- The floor of an outdoor meter box: conduits enter through it, and any water inside must get out.
- All sizes from the centre (x), the covers' front face (depth) and a line 6 below the lower edge of the box's back and sides (height). The floor's underside is at height 6, flush with that edge.
- Box: the back's inner face is 106.5 deep. The sides stand 302 apart inside from 34 deep backward, and 295 from 26 deep forward.
- Lower cover: its bottom flange passes underneath, top face at height 3, rear edge 12 deep. The floor should overlap it.
- Hasp: a tongue 32 wide lies under the floor at x 0, back to 32 deep. It takes the cover and padlock, 200 N downward.
- Earth spring: two 3 mm rivets at x -77, 37 and 45 deep, set after coating. It earths the lower cover through the floor; its seat under the floor is 12 wide, from 32 to 50 deep.
- Conduits, all 70 deep: 34.9 mm at x -115, 44 at x -40 and 40, 22.2 at x 115. Unused ones stay closed.
- 4,000 a year, in rain.

The floor is a tray of 1.5 mm galvanised steel, turret punched, bent up on four edges and powder coated with the box. Its rear and side flanges, 16 mm high, lie against the back and sides for spot welding.

The side flanges start 35.5 deep, because the sides step inward in front of that. From there forward the floor is only 293.5 wide. At the step this leaves corners open by up to 4.25 mm, and water drains through them.

The front edge has no side support, yet it carries the hasp's 200 N. A 16 mm flange along it stiffens the sheet there. It stands 7.5 deep, so the floor overlaps the lower cover's flange by 4.5 mm.

The four conduit openings are half-sheared discs, pushed up 0.8 mm, which stay closed until they are knocked out. The rivet holes are 3.2 mm to leave room after coating. On the earth spring's seat, the coat could leave the lower cover unearthed. Before coating, the floor's underside is therefore masked there, 14 mm wide at x -77 and from 31 to 51 deep, so that the spring lies on bare zinc. This leaves 1 mm bare around the spring, where the zinc alone keeps off rust.

CAD program (build123d, mm):

```python
"""Bottom. x runs from the centre and y is the depth; z = 0 is the floor's underside, at height 6."""

from build123d import *

WIDTH = 305
BACK = 108
T, R = 1.5, 1.5  # 16 gauge sheet, inner bend radius
FLANGE = 16
MOUTH, JOGGLE = 298, (2, 26, 34)  # the sides step in under the covers
BOTTOM_FRONT = 7.5
KO_Y = 70
KO_H = 0.8
KO_BOTTOM = {-115: 34.9, -40: 44, 40: 44, 115: 22.2}
COAT_ROOM = 0.2  # in holes that are riveted after coating
EARTH_X = -77
EARTH_RIVETS = (37, 45)
RIVET_D = 3
UP = (Align.CENTER, Align.CENTER, Align.MIN)
CUT = Mode.SUBTRACT


def strip(points, width, t=T, r=R):
    """Sheet bent along a centre line in XZ, centred on y."""
    with BuildPart() as sheet:
        with BuildSketch(Plane.XZ):
            with BuildLine():
                FilletPolyline(*points, radius=r + t / 2)
            trace(line_width=t)
        extrude(amount=width / 2, both=True)
    return sheet.part


def flange(at, facing, length, height=FLANGE):
    """An edge folded up from a plate on z = 0; `at` lies under its outer face."""
    return Pos(*at) * Rot(Z=facing) * strip([(-R - T - 0.5, T / 2), (-T / 2, T / 2), (-T / 2, height)], length)


def pin(places, d, low, high, mode=CUT):
    with Locations([(x, y, low) for x, y in places]):
        Cylinder(d / 2, high - low, align=UP, mode=mode)


def half_shear(places, d, h, t=T):
    """Discs pushed up part way through the sheet: knockouts."""
    pin(places, d, t, t + h, Mode.ADD)
    pin(places, d, 0, h)


EARTH_HOLES = [(EARTH_X, y) for y in EARTH_RIVETS]

half, rear, bend = WIDTH / 2 - T, BACK - T, R + T
long, narrow, short = 2 * (half - bend), MOUTH - 3 * T, rear - bend - JOGGLE[2] - T
with BuildPart() as bottom:
    with Locations((0, (BOTTOM_FRONT + rear) / 2)):
        Box(narrow, rear - BOTTOM_FRONT - 2 * bend, T, align=UP)
    with Locations((0, rear - bend - short / 2)):
        Box(long, short, T, align=UP)
    add([flange((s * half, rear - bend - short / 2), 90 - 90 * s, short) for s in (-1, 1)])
    add([flange((0, rear), 90, long), flange((0, BOTTOM_FRONT), -90, narrow)])  # the open corners drain
    pin(EARTH_HOLES, RIVET_D + COAT_ROOM, 0, T)  # underside masked from the coat here: x -84 to -70, y 31 to 51
    for x, d in KO_BOTTOM.items():
        half_shear([(x, KO_Y)], d, KO_H)

result = bottom.part
```
